The lid of an outrunner motor's turning bell passes torque from the magnet ring to the shaft. 8,000 a year. All heights are from the motor's mounting face, in mm.
- Shaft: steel, plain seat 5.53 across from 21 to 26, with an 8 collar above it. The cap stays on it for life.
- Steel ring: 28 outside, 26 inside, top at 23. The cap centres it.
- Fourteen magnets, 4.4 wide, inside the ring from 7.5 to 19.5. They need even spacing while their adhesive sets.
- Fixed stator: 23 across up to 19.5, coils to 21.4. Fixed bearing face at 21, with an inner ring 5.6 across.
- Nothing may stand out beyond the steel ring.
- 0.15 N m at up to about 10,800 rpm, with room for balancing putty.
- The coils need cooling air. Outdoors, damp.

The cap is all concentric fits, so it is turned, with the openings milled afterwards. I bore it 5.51 mm for the 5.53 mm shaft seat. That interference of 0.02 mm holds over 1 N m against the 0.15 needed. It puts a combined stress of about 270 MPa into the 9 mm hub, beyond the 240 MPa that 6061-T6 is sure to stand, so the material is 7075.

Its temper is T73. About 205 MPa of hoop tension stays in the hub for life, across the bar's grain, and in damp air 7075-T6 can crack from stress corrosion well below that. T73 resists such cracking, but it is the weaker temper, sure to stand only about 385 MPa. A 5.5 mm bore would raise the hoop tension to about 310 MPa and the combined stress to about 400 MPa, too much for it.

The hub ends at 21.6, clear of the bearing. A 2.5 mm web joins it to the outside and stays 2.1 mm above the coils.

A spigot of 25.97 mm centres the steel ring, which is bonded against a shoulder at 23. The spigot runs on down to 18, past the magnets' upper ends, where fourteen slots of 4.46 mm space them. Its 23.6 mm bore leaves 0.3 mm round the stator.

Four curved windows in the web pass air. A raised rim, 0.6 mm high, surrounds a shallow recess whose corner holds the balancing putty.

The part in CadQuery (millimetres):

```python
"""Bell cap. The finished bell is balanced to G6.3, with epoxy putty in the corner of the cap's recess"""

import math

import cadquery as cq

CAN_D = 28
CAN_WALL = 1
CAN_TO = 23
BELL_TOP = 26
BASE_TOP = 21
STACK_FROM = 7.5
STACK_H = 12
STACK_TO = STACK_FROM + STACK_H
POLES = 14
BELL_WEB, BELL_HUB, BELL_SPIGOT_BORE = 23.5, 9, 23.6
BELL_WINDOW = (9, 5, 20)  # radius, width, half angle
BELL_RIM, BELL_RIM_BORE = BELL_TOP + 0.6, 24.6
MAGNET_W, COMB_H, COMB_PLAY = 4.4, 1.5, 0.06  # fourteen fingers of the cap space the magnets
SEAT_D = 5.51  # 0.02 under the shaft's seat; the bar is 7075-T73, against stress corrosion


def polar(radius, angle):
    return radius * math.cos(math.radians(angle)), radius * math.sin(math.radians(angle))


def arc_slots(slots, radius, width, half_angle, angles):
    inner, outer = radius - width / 2, radius + width / 2
    for angle in angles:
        start, end = angle - half_angle, angle + half_angle
        slots = (
            slots.moveTo(*polar(outer, start))
            .threePointArc(polar(outer, angle), polar(outer, end))
            .tangentArcPoint(polar(inner, end), relative=False)
            .threePointArc(polar(inner, angle), polar(inner, start))
            .tangentArcPoint(polar(outer, start), relative=False)
            .close()
        )
    return slots


def lathe(points):
    """A profile of (radius, z), revolved about z."""
    return cq.Workplane("XZ").polyline(points).close().revolve(360, (0, 0, 0), (0, 1, 0))


EDGE = 0.3  # lead-in chamfers
BELL_ROUND, BELL_HUB_Z, BELL_SPIGOT_D = 1, BASE_TOP + 0.6, CAN_D - 2 * CAN_WALL - 0.03  # the flux ring is glued on
COMB_END = STACK_TO - COMB_H
COMB_SLOT = MAGNET_W + COMB_PLAY

rim, spigot, bore = CAN_D / 2, BELL_SPIGOT_D / 2, SEAT_D / 2
cap = lathe([(bore, BELL_HUB_Z), (BELL_HUB / 2, BELL_HUB_Z), (BELL_HUB / 2, BELL_WEB), (BELL_SPIGOT_BORE / 2, BELL_WEB),
             (BELL_SPIGOT_BORE / 2, COMB_END), (spigot - EDGE, COMB_END), (spigot, COMB_END + EDGE), (spigot, CAN_TO), (rim, CAN_TO),
             (rim, BELL_RIM), (BELL_RIM_BORE / 2, BELL_RIM), (BELL_RIM_BORE / 2, BELL_TOP), (bore + EDGE, BELL_TOP), (bore, BELL_TOP - EDGE)])
cap = cap.faces(">Z").edges(cq.selectors.RadiusNthSelector(-1)).fillet(BELL_ROUND)

windows = arc_slots(cq.Workplane("XY", origin=(0, 0, BELL_WEB)), *BELL_WINDOW, range(45, 360, 90)).extrude(BELL_TOP)
comb = (
    cq.Workplane("XY", origin=(0, 0, COMB_END))
    .polarArray(spigot - 1, 0, 360, POLES)
    .rect(3, COMB_SLOT)
    .extrude(COMB_H)
)

result = cap.cut(windows).cut(comb)
```
